Two rollers run ahead of a round mower deck so that its edge rides over bumps. Design what carries them. Datum: deck axis and the rollers' axle height; forward and up positive, in mm.

- Deck skirt: outside radius 475, steel, from −54 to +43 high.
- Roller axles: M12 bolts across the machine at 540 forward, one each side of the centre line. Rollers are Ø124 × 45 and start about 60 from the centre line.
- A 50 wide drawbar runs forward above the centre line. With the deck at its highest it comes down to +25 at 563 forward.
- Load: about 275 N up on one roller when the deck strikes a rise.
- Wet clippings, stones.
- 60 a year.

Both rollers hang outboard, so their load twists whatever holds them. A single U-shaped strap ties the two sides together: 3 mm S235, laser cut, bent twice, welded to the skirt by its open ends and powder coated.

The sides are 104 mm apart over their outer faces, which leaves about 8 mm to each roller. They reach from the skirt to a front wall at 563, and 13 mm holes at 540 take the axle bolts.

The strap is 60 mm high, centred on the axles, so it would stand at +30, in the drawbar's way. A notch 60 wide and 12 deep in the front wall lowers its edge to +18. That leaves 7 mm under the drawbar and 5 mm on each side. The notch's corners are rounded to 5 mm, and 48 mm of wall remains below it to tie the sides.

The part in CadQuery (millimetres):

```python
"""Nose bracket. Origin on the deck's axis"""

from math import sqrt
import cadquery as cq

SKIN = 2
SHEET = 3
PLATE = 5
FOOT_T = 6
BEND_R = {SKIN: 2, SHEET: 4, PLATE: 6, FOOT_T: 7}
CLEAR = {3: 3.4, 4: 4.5, 5: 5.5, 6: 6.6, 8: 9, 10: 11, 12: 13}
DECK_D = 950
NOSE_BRACKET_X, NOSE_BRACKET_Y, NOSE_BRACKET_H, NOSE_ROLLER_Y = 52, 563, 60, 540  # two rollers lead the skirt, one each side of the drawbar
NOSE_NOTCH_W, NOSE_NOTCH_H, NOSE_NOTCH_R = 60, 12, 5  # the drawbar dips into the bracket's front when the deck is high


root = sqrt((DECK_D / 2) ** 2 - (NOSE_BRACKET_X - SHEET) ** 2)


def block(half_width, front, r):
    """A block from the bracket's root to front, its two front corners rounded."""
    return (
        cq.Workplane("XY", origin=(0, root, 0))
        .box(2 * half_width, front - root, NOSE_BRACKET_H, centered=(True, False, True))
        .edges("|Z and >Y")
        .fillet(r)
    )


notch = (
    cq.Workplane("XZ", origin=(0, NOSE_BRACKET_Y, NOSE_BRACKET_H / 2))
    .rect(NOSE_NOTCH_W, 2 * NOSE_NOTCH_H)
    .extrude(SHEET)
    .edges("|Y")
    .fillet(NOSE_NOTCH_R)
)
roller_holes = (
    cq.Workplane("YZ", origin=(0, NOSE_ROLLER_Y, 0))
    .circle(CLEAR[12] / 2)
    .extrude(2 * NOSE_BRACKET_X, both=True)
)

result = (
    block(NOSE_BRACKET_X, NOSE_BRACKET_Y, BEND_R[SHEET] + SHEET)
    .cut(block(NOSE_BRACKET_X - SHEET, NOSE_BRACKET_Y - SHEET, BEND_R[SHEET]))
    .cut(notch)
    .cut(roller_holes)
)
```
